On a mining truck's middle wheels a parking brake stands out of the hub, and it needs a cover against mud and stones. The brake is 500 mm across and reaches 290 beyond the hub's end face.

The cover turns with the hub. It is held on the end face by four M10 screws on a 646 circle, and the wheel, with its 680 bore, must come off over it. The tyre's sidewall stands 430 beyond that face, and nothing may stick out past it. We need 120 a year.

A round, closed cup with a flange suits spinning. At 120 a year one former is cheap, while a deep-drawing die would not pay. I use 3 mm DC01, which is soft enough to flow into a cup 584 across and 335 deep.

Inside, the cup leaves 39 all round the brake and 42 at its end, so a dent doesn't touch the brake. The closed end stays 95 inside the tyre's sidewall, which takes the knocks first.

The flange is 674 across and passes through the wheel's 680 bore, so a wheel change leaves the cover in place. Four 11 mm holes take the screws. The corner at the closed end has a 20 radius inside and the one at the flange is rounded too, because a spun sheet thins and tears at a sharp edge. The closed end has no hole. A 12 mm hole in the centre could centre the blank on the former, but it would let mud and water in to the brake, and on the axle's line it would be too high to drain them. So the blank is centred by its rim, and the lathe's tailstock clamps it against the former's flat end.

CAD program (CadQuery, mm):

```python
"""Deep hub cover."""

import cadquery as cq

CLEAR = {4: 4.5, 6: 6.6, 8: 9, 10: 11, 12: 13.5, 16: 17.5, 20: 22, 24: 26, 36: 39}  # ISO 273 medium
HUB_R = 340
HUB_COVER_R, HUB_COVER_T, HUB_SCREW_R, HUB_SCREWS = 292, 3, 323, 4
DEEP_COVER_H = 335


def spun_section(radius, height, flange_r, t, corner):
    """A flanged cup with its closed face down, inside at z = 0."""
    return (
        cq.Workplane("XZ")
        .lineTo(radius - t - corner, 0)
        .tangentArcPoint((radius - t, corner), relative=False)
        .lineTo(radius - t, height - 3 * t)
        .tangentArcPoint((radius + 2 * t, height), relative=False)
        .lineTo(flange_r, height)
        .lineTo(flange_r, height - t)
        .lineTo(radius + 2 * t, height - t)
        .tangentArcPoint((radius, height - 3 * t), relative=False)
        .lineTo(radius, corner)
        .tangentArcPoint((radius - t - corner, -t), relative=False)
        .lineTo(0, -t)
        .close()
    )


DEEP_COVER = (HUB_COVER_R, DEEP_COVER_H - HUB_COVER_T, HUB_R - 3, HUB_COVER_T, 20)  # no centre hole: it would let mud in

result = (
    spun_section(*DEEP_COVER)
    .revolve(360, (0, 0, 0), (0, 1, 0))
    .faces(">Z")
    .workplane(origin=(0, 0, 0))
    .polarArray(HUB_SCREW_R, 45, 360, HUB_SCREWS)
    .hole(CLEAR[10])
)
```
